The shaft of a stepper motor carries two toothed steel cores with a magnet between them, and drives a pulley or coupling. Positions count from the mounting face.

- Output: 6.35 (+0/-0.013), ending 27.4 in front, with a flat 17 long that leaves 5.71 across.
- Bearings: 8 bore, 7 wide, inner rings 12.5 outside. They lie 1 to 8 and 45.2 to 52.2 behind the face, and a 36 N preload pushes the rear one forward.
- Cores: bore 10 H6, pressed on from the front. With the magnet they fill 13.3 to 41.1 behind the face.
- The front cover's hole is 9.
- The cores are opposite magnetic poles, and the shaft must not bridge them.
- Loads: 75 N across, 20 in front; 15 N along; 1.2 N m.
- The rotor's teeth are ground true to the bearings after pressing, for an air gap of 0.05.
- 200,000 a year.

Plain steel would short the magnet, so the shaft is stainless 303, turned from 12 mm bar and ground between centres. The bar's own size becomes the collar, 4.1 long: its front stops the first core, its back seats the rear bearing.

The core seat is 10.022, tight by 0.010 to 0.025 in the cores' bores. It runs on past the cores, and its front end is the front bearing's shoulder. Both shoulders are thus cut in the shaft, 37.2 apart, and the stack of cores cannot alter the preload. Journals are 8.001, with undercuts at the shoulders so the grinding wheel runs out and the rings seat flat.

The shaft steps down to 6.35 level with the mounting face, with a 0.4 radius. There 75 N × 20 mm gives 60 MPa in bending, the highest on the shaft. The 60° centres stay in both ends, because the finished rotor is ground on them.

The part in OpenSCAD (millimetres):

```openscad
// Shaft. The collar stops the cores and takes the press's force; its back and the end of the core seat set the bearings' span.
// z = 0 is the shaft's rear end, 52.2 behind the mounting face, and z runs toward the output. FACE_AT, MIDDLE, MAGNET_AT, CORES_AT and BEARINGS_AT count from the back of the motor.

$fn = 96;

SHAFT_D = 6.35;
SHAFT_OUT = 27.4;
FLAT_L = 17;
TIP_CHAMFER = 0.25;
OVER_FLAT = 5.71;
REAR_L = 11;
STACK_L = 32.8;
FRONT_L = 10.8;
REAR_FLOOR = 1.8;
FRONT_SEAT = 1;
CORE_L = 13;
MAGNET_T = 1.8;
BEARING_W = 7;
WASHER_GAP = 0.6;
JOURNAL_D = 8.001;  // journals 8 j5
CORE_SEAT = 10.022;  // core seat 10 r5
COLLAR_D = 12;
LEAD_IN = 0.4;
SEAT_LEAD = 0.1;
UNDERCUT_W = 1;
UNDERCUT_H = 0.15;
CENTRE_D = 2.2;
CENTRE_ANGLE = 60;
CENTRE_H = CENTRE_D / 2 / tan(CENTRE_ANGLE / 2);
FACE_AT = REAR_L + STACK_L + FRONT_L;
MIDDLE = REAR_L + STACK_L / 2;
MAGNET_AT = MIDDLE - MAGNET_T / 2;
CORES_AT = [MAGNET_AT - CORE_L, MAGNET_AT + MAGNET_T + CORE_L];  // their outer faces
BEARINGS_AT = [REAR_FLOOR + WASHER_GAP, FACE_AT - FRONT_SEAT - BEARING_W];
COLLAR_END = CORES_AT[0] - BEARINGS_AT[0];
SEAT_END = BEARINGS_AT[1] - BEARINGS_AT[0];
JOURNAL_L = FACE_AT - BEARINGS_AT[0];
SHAFT_L = JOURNAL_L + SHAFT_OUT;
UNDERCUTS = [[JOURNAL_D, BEARING_W - UNDERCUT_W], [CORE_SEAT, COLLAR_END], [JOURNAL_D, SEAT_END]];
eps = 0.01;

// journals and output shaft, with the centres, on which the shaft and later the whole rotor are ground
module shaft_profile() {
    polygon(concat(
        [
            [0, CENTRE_H], [CENTRE_D / 2, 0],
            [JOURNAL_D / 2 - LEAD_IN, 0], [JOURNAL_D / 2, LEAD_IN],
            [JOURNAL_D / 2, JOURNAL_L - LEAD_IN], [JOURNAL_D / 2 - LEAD_IN, JOURNAL_L]
        ],
        [
            for (a = [270 : -3.75 : 180])
                [SHAFT_D / 2 + LEAD_IN + LEAD_IN * cos(a), JOURNAL_L + LEAD_IN + LEAD_IN * sin(a)]
        ],
        [
            [SHAFT_D / 2, SHAFT_L - TIP_CHAMFER], [SHAFT_D / 2 - TIP_CHAMFER, SHAFT_L],
            [CENTRE_D / 2, SHAFT_L], [0, SHAFT_L - CENTRE_H]
        ]
    ));
}

module collar_profile() {
    polygon([
        [0, BEARING_W], [COLLAR_D / 2, BEARING_W], [COLLAR_D / 2, COLLAR_END], [CORE_SEAT / 2, COLLAR_END],
        [CORE_SEAT / 2, SEAT_END - LEAD_IN], [CORE_SEAT / 2 - SEAT_LEAD, SEAT_END], [0, SEAT_END]
    ]);
}

difference() {
    rotate_extrude()
        difference() {
            union() {
                shaft_profile();
                collar_profile();
            }
            for (u = UNDERCUTS)
                translate([u[0] / 2 - UNDERCUT_H, u[1]])
                    square([COLLAR_D / 2, UNDERCUT_W]);
        }

    // flat
    translate([-SHAFT_D / 2, OVER_FLAT - SHAFT_D / 2, SHAFT_L - FLAT_L])
        cube([SHAFT_D, SHAFT_D, FLAT_L + eps]);
}
```
